Two jaws of this kind bite a sprue in an injection mould. The datum is the jaw's pivot, with the jaw shut and the gripper's axis upright.
- Pivot post 7.46 mm across, between plates 20 apart, which end 7 above the pivot. The partner's pivot is 12.5 away, and the faces meet midway.
- Tail pin 3.96 mm across, 28 from the pivot, downward and 33.5° outward. The links on it stand 10.8 apart.
- A fixed spacer, 10 mm across, lies 6.25 inward and 11 down; the jaw opens 19°.
- Grips sprues of 1 to 8 mm on a face at least 20 wide and 25 long, and runners lying across it.
- Torque up to 21 N m; knocks at the face's middle of 200 N sideways and 100 N square to it.
- 10 million cycles; 6,000 a year.

Teeth, ribs and a bent tail would take long to mill, so the jaw is investment cast in 42CrMo4. The bores and end faces are machined; it is then hardened and plated. It is symmetrical about its middle plane, so one casting serves both sides.

The face is 25 x 30.5 mm with 130 pyramid teeth, 0.8 mm high, and a plain land at the tip. A half-round groove takes a 4 mm runner lying across. Behind it, a rib 10.5 mm wide stiffens a plate about 4 mm thick.

With pivots 12.5 mm apart, the boss is kept to 10.5 mm across, 2 mm from its partner's, which leaves a wall of 1.5 mm round the post. The tail's inner flank therefore widens to the whole boss over its first 8 mm, so that the thin wall has no notch. Where that root ends, 21 x 20/28 = 15 N m acts on 8.1 x 7.6 mm: about 180 MPa. The boss's wall is estimated at about twice that, and its fatigue is still to be tested.

CAD program (FreeCAD, mm):

```python
"""Narrow jaw."""

import FreeCAD as App
import Part
from FreeCAD import Vector
from math import asin, atan2, cos, hypot, radians, sin

EDGE = 0.3  # lead-in of small holes and shaft ends
BODY_T = 25
PLATE_T = 2.5
PIVOT_X = 6.25
GAP = BODY_T - 2 * PLATE_T
POST_D = 7.5
TAIL_L, TAIL_ANGLE = 28, 33.5  # pivot to knuckle; off the cylinder's axis when shut
PIN_D = 4
CROSS_W = 10.5
BOSS_D, BOSS_L, BOSS_PROUD, EYE_D = 10.5, GAP - 0.2, 0.1, 8.5
TAIL_ROOT_L = 8  # over this length the tail's inner flank widens to the whole boss, so that its thin wall has no notch
TAIL_INSIDE = (3.2, 2.4)  # from the tail's centre line to its inner edge, below that root and at the eye
PAD_ROOT, PAD_BACK, TOOTH_H, TOOTH_TIP, TOOTH_GAP = 10.5, -1.5, 0.8, 0.3, 0.1
PAD_FACE = TOOTH_H - PIVOT_X  # the tips of the teeth meet in the middle plane
PAD_CORE = (PAD_FACE + PAD_BACK) / 2
RIB_BACK, RIB_R, TERRACE_BACK, TERRACE_R = 0.2, 1.5, -1, 0.3
GROOVE_D, CAST_R, BLEND_R, HUB_BLEND_R = 4, 0.6, 0.5, 0.8
NARROW_W, NARROW_TIP, NARROW_R_TIP, NARROW_R_ROOT = 25, 41, 4.5, 3
NARROW_RIB_W, NARROW_RIB_TIP, NARROW_TERRACE_W, NARROW_TERRACE_TIP = 10.5, 39.1, 12.5, 40
NARROW_TAIL_WS, NARROW_KNEE, NARROW_GROOVE_Z = (8.2, 6.2), 17, 18.2
NARROW_PITCH, NARROW_ROW, NARROW_FIRST_ROW, NARROW_ROWS_ABOVE, NARROW_ROWS_BELOW = 2.5, 2, 2.7, 10, 3  # the tip keeps a plain land
KNUCKLE = (TAIL_L * sin(radians(TAIL_ANGLE)), -TAIL_L * cos(radians(TAIL_ANGLE)))
JAW_HUBS = [((0, 0), BOSS_D, BOSS_L, POST_D), (KNUCKLE, EYE_D, CROSS_W, PIN_D)]  # (x, z), outside, length, bore


def pyramid(base):
    """One tooth, from the corners (y, z) of its base."""
    reach = max(abs(y) for y, _ in base)
    wires = []
    for x, size in ((0, 1 - TOOTH_GAP / 2 / reach), (-TOOTH_H, TOOTH_TIP / 2 / reach)):
        wires.append(Part.makePolygon([Vector(x, y * size, z * size) for y, z in base + base[:1]]))
    return Part.makeLoft(wires, True, True)


def pad_layer(near, far, tip, r_tip, r_root, groove_z, x0, x1):
    """The pad from x0 to x1, with the cross groove that takes a thin runner."""
    pad = Part.makeBox(x1 - x0, far - near, tip - PAD_ROOT, Vector(x0, near, PAD_ROOT))
    pad = pad.makeFillet(r_tip, [e for e in pad.Edges if e.BoundBox.XLength > 1 and e.CenterOfMass.z > tip - 0.001])
    pad = pad.makeFillet(r_root, [e for e in pad.Edges if e.BoundBox.XLength > 1 and e.CenterOfMass.z < PAD_ROOT + 0.001])
    pad = pad.makeFillet(CAST_R, [e for e in pad.Edges if abs(e.CenterOfMass.x - x1) < 0.001])
    groove = Part.makeCylinder(GROOVE_D / 2, 2 * (far - near), Vector(-PIVOT_X, far - near, groove_z), Vector(0, -1, 0))
    return pad.cut(groove)


def teeth(base, spots, room):
    """Teeth on the pad's face, trimmed to its edges and groove."""
    tooth = pyramid(base)
    field = Part.makeCompound([tooth.translated(Vector(PAD_FACE, y, z)) for y, z in spots])
    return field.common(room)


def rib(width, tip, back, edge):
    """A flat rib up the back of the pad, round at its end."""
    strip = Part.makeBox(back - PAD_CORE, width, tip - PAD_ROOT, Vector(PAD_CORE, -width / 2, PAD_ROOT))
    strip = strip.makeFillet(RIB_R, [e for e in strip.Edges if e.BoundBox.XLength > 1 and e.CenterOfMass.z > tip - 0.001])
    return strip.makeFillet(edge, [e for e in strip.Edges
                                   if abs(e.CenterOfMass.x - back) < 0.001 and e.CenterOfMass.z > PAD_ROOT + EDGE])


def hub_root(arm, x, z, outside, length):
    """The edges at which tail and neck meet a hub."""
    edges = []
    for edge in arm.Edges:
        first, last = edge.FirstParameter, edge.LastParameter
        points = [edge.valueAt(t) for t in (first, (first + last) / 2, last)]
        if all(abs(hypot(p.x - x, p.z - z) - outside / 2) < 0.001 and abs(p.y) < length / 2 - EDGE for p in points):
            edges.append(edge)
    return edges


def neck_side(knee, front, y):
    """The neck's back runs from the boss to the rib at the knee; its inner face meets the pad at front."""
    boss = BOSS_D / 2 - BOSS_PROUD
    lean = asin(boss / hypot(RIB_BACK, knee)) - atan2(RIB_BACK, knee)
    points = [(-boss, 0), (boss * cos(lean), boss * sin(lean)), (RIB_BACK, knee), (PAD_CORE, knee), (front, PAD_ROOT)]
    return Part.Face(Part.makePolygon([Vector(x, y, z) for x, z in points + points[:1]]))


def tail_section(outer, inner, width, z):
    """A rectangle with rounded corners, from -inner to outer along x."""
    r = CAST_R
    low, high, side = r - inner, outer - r, width / 2 - r
    arcs = [Part.makeCircle(r, Vector(x, y, z), Vector(0, 0, 1), start, start + 90)
            for x, y, start in ((high, side, 0), (low, side, 90), (low, -side, 180), (high, -side, 270))]
    edges = []
    for k, arc in enumerate(arcs):
        edges.append(Part.makeLine(arcs[k - 1].valueAt(arcs[k - 1].LastParameter), arc.valueAt(arc.FirstParameter)))
        edges.append(arc)
    return Part.Wire(edges)


def lever(neck_w, tail_ws, knee, front=BOSS_PROUD - BOSS_D / 2):
    """Tail, neck, boss and eye, blended and bored."""
    boss, eye = BOSS_D / 2 - BOSS_PROUD, EYE_D / 2 - BOSS_PROUD
    neck = neck_side(knee, front, -neck_w / 2).extrude(Vector(0, neck_w, 0))
    neck = neck.makeFillet(CAST_R, sorted(neck.Edges, key=lambda e: e.Length)[-2:])
    sections = []
    for along, inner in zip((0, TAIL_ROOT_L, TAIL_L), (boss, *TAIL_INSIDE)):
        outer, width = (start + (end - start) * along / TAIL_L for start, end in ((boss, eye), tail_ws))
        sections.append(tail_section(outer, inner, width, -along))
    tail = Part.makeLoft(sections, True, True).rotated(Vector(0, 0, 0), Vector(0, 1, 0), -TAIL_ANGLE)
    arm = tail.fuse(neck)
    for (x, z), outside, length, bore in JAW_HUBS:
        end = Vector(x, -length / 2, z)
        arm = arm.fuse(Part.makeCylinder(outside / 2, length, end, Vector(0, 1, 0)))
        arm = arm.makeFillet(HUB_BLEND_R, hub_root(arm, x, z, outside, length))
        arm = arm.cut(Part.makeCylinder(bore / 2, length, end, Vector(0, 1, 0)))
        for s in (-1, 1):
            sink = bore / 2 + EDGE
            arm = arm.cut(Part.makeCone(sink, 0, sink, Vector(x, s * length / 2, z), Vector(0, -s, 0)))
    return arm


pad = (-NARROW_W / 2, NARROW_W / 2, NARROW_TIP, NARROW_R_TIP, NARROW_R_ROOT, NARROW_GROOVE_Z)
y, z = NARROW_PITCH / 2, NARROW_ROW / 2
rows = [NARROW_GROOVE_Z + way * (NARROW_FIRST_ROW + k * NARROW_ROW) for way, count in ((1, NARROW_ROWS_ABOVE), (-1, NARROW_ROWS_BELOW)) for k in range(count)]
spots = [((2 * k + 1) * y - NARROW_W / 2, row) for row in rows for k in range(round(NARROW_W / NARROW_PITCH))]
jaw = rib(NARROW_TERRACE_W, NARROW_TERRACE_TIP, TERRACE_BACK, TERRACE_R)
jaw = jaw.fuse(rib(NARROW_RIB_W, NARROW_RIB_TIP, RIB_BACK, CAST_R)).removeSplitter()
root = [e for e in jaw.Edges
        if abs(e.CenterOfMass.x - TERRACE_BACK) < 0.001
        and abs(e.CenterOfMass.y) < NARROW_RIB_W / 2 + 0.001
        and PAD_ROOT + EDGE < e.CenterOfMass.z < NARROW_RIB_TIP + 0.001]
jaw = jaw.makeFillet(BLEND_R, root)
jaw = jaw.fuse(pad_layer(*pad, PAD_FACE, PAD_BACK))
jaw = jaw.fuse(lever(NARROW_RIB_W, NARROW_TAIL_WS, NARROW_KNEE)).removeSplitter()
jaw = jaw.fuse(teeth([(-y, -z), (y, -z), (y, z), (-y, z)], spots, pad_layer(*pad, PAD_FACE - 2 * TOOTH_H, PAD_BACK)))

result = jaw
Part.show(result)
```
